- Removable cover over live test terminals in an outdoor meter cabinet; only the utility may open it.
- Datum: the centre of the meter above; sizes are sideways from it and downward.
- The frame is 359 mm wide outside, with a flat front.
- Above, another cover's lip ends 114 down; its inner face is 2.5 mm in front of the frame. Below, a fixed cover begins 520.5 down.
- Two M5 sealing screws: 165.5 either side, 452 down.
- Two upright seal tabs, 1.5 thick and 19 high: 171 either side, centred 473 down. They stand through the cover.
- A handle on four 4 mm rivets: 63.5 either side, 287.3 and 312.7 down. It is pulled with 150 N.
- To come off, the lower edge swings out 15° and the cover sinks from under the lip.
- Needed: 2,000 a year.

Rain runs down the front, so this cover's top has to tuck behind the lip above. It reaches up to 102 mm below the meter's centre and is lapped by 12 mm. In 1.5 mm sheet its face stays 1 mm behind the lip.

I choose galvanised steel, laser cut, with two flanges bent on the brake and a powder coat. The form is plain enough to need no press tool. It is 363 mm wide and 417.5 mm high, which leaves 1 mm to the cover below. The 23 mm flanges grip the frame's sides with 0.5 mm of play and stiffen the sheet against the pull on the handle.

The slots for the seal tabs are 3.5 x 25 mm. They leave 5.5 mm above each tab, so that the cover can sink as it swings off. The screw holes are 6.5 mm for M5, and the rivet holes 4.2 mm to allow for paint.

The part in OpenSCAD (millimetres):

```openscad
// Long test cover.

$fn = 96;

T = 1.5;  // sheet
SOCKET = 734;
COVER_W = 363;
COVER_FLANGE = 23;
COVER_R = 3;  // inside radius of the bends
OVERLAP = 12;
METER_LOW_DZ = -114;
TEST_TOP_DZ = METER_LOW_DZ + OVERLAP;
BOTTOM_BLANK_Z = 213.5;
CLEAR = 5.5;
SEAL_Z = 282;
SEAL_SCREW_DX = 165.5;
SEAL_TAB_DX = 171;
SEAL_TAB_DROP = 21;
SEAL_TAB_W = 19;
SEAL_SLOT_W = 3.5;
SEAL_SLOT_PLAY = 6;
HANDLE_Z = 434;
HANDLE_RIVETS = [for (x = [-63.5, 63.5], y = [-12.7, 12.7]) [x, y]];
PAINTED_RIVET_HOLE = 4.2;
eps = 0.01;

// Rectangle with its two upper corners rounded.
module arch(w, bottom, top, r) {
    hull() {
        for (side = [-1, 1])
            translate([side * (w / 2 - r), top - r]) circle(r);
        translate([-w / 2, bottom]) square([w, top - r - bottom]);
    }
}

module cover_section() {
    difference() {
        arch(COVER_W, -COVER_FLANGE, 0, COVER_R + T);
        arch(COVER_W - 2 * T, -COVER_FLANGE - eps, -T, COVER_R);
    }
}

// Sheet with its bends along Y.
module folded_cover(y0, y1) {
    translate([0, y1, 0])
        rotate([90, 0, 0])
            linear_extrude(y1 - y0) cover_section();
}

module holes(d, z0, z1, places) {
    for (p = places)
        translate([p[0], p[1], z0 - eps])
            cylinder(d = d, h = z1 - z0 + 2 * eps);
}

module windows(size, z0, z1, places, r = 2) {
    for (p = places)
        translate([p[0], p[1], z0 - eps])
            linear_extrude(z1 - z0 + 2 * eps)
                offset(r = r)
                    square([size[0] - 2 * r, size[1] - 2 * r], center = true);
}

module test_cover_holes() {
    holes(PAINTED_RIVET_HOLE, -T, 0,
          [for (p = HANDLE_RIVETS) [p[0], HANDLE_Z - SOCKET + p[1]]]);
    holes(CLEAR + 1, -T, 0,
          [for (side = [-1, 1]) [side * SEAL_SCREW_DX, SEAL_Z - SOCKET]]);
    windows([SEAL_SLOT_W, SEAL_TAB_W + SEAL_SLOT_PLAY], -T, 0,
            [for (side = [-1, 1])
                [side * SEAL_TAB_DX,
                 SEAL_Z - SOCKET - SEAL_TAB_DROP + SEAL_SLOT_PLAY / 2 - 0.5]],
            r = 1);
}

difference() {
    folded_cover(BOTTOM_BLANK_Z + 1 - SOCKET, TEST_TOP_DZ);
    test_cover_holes();
}
```
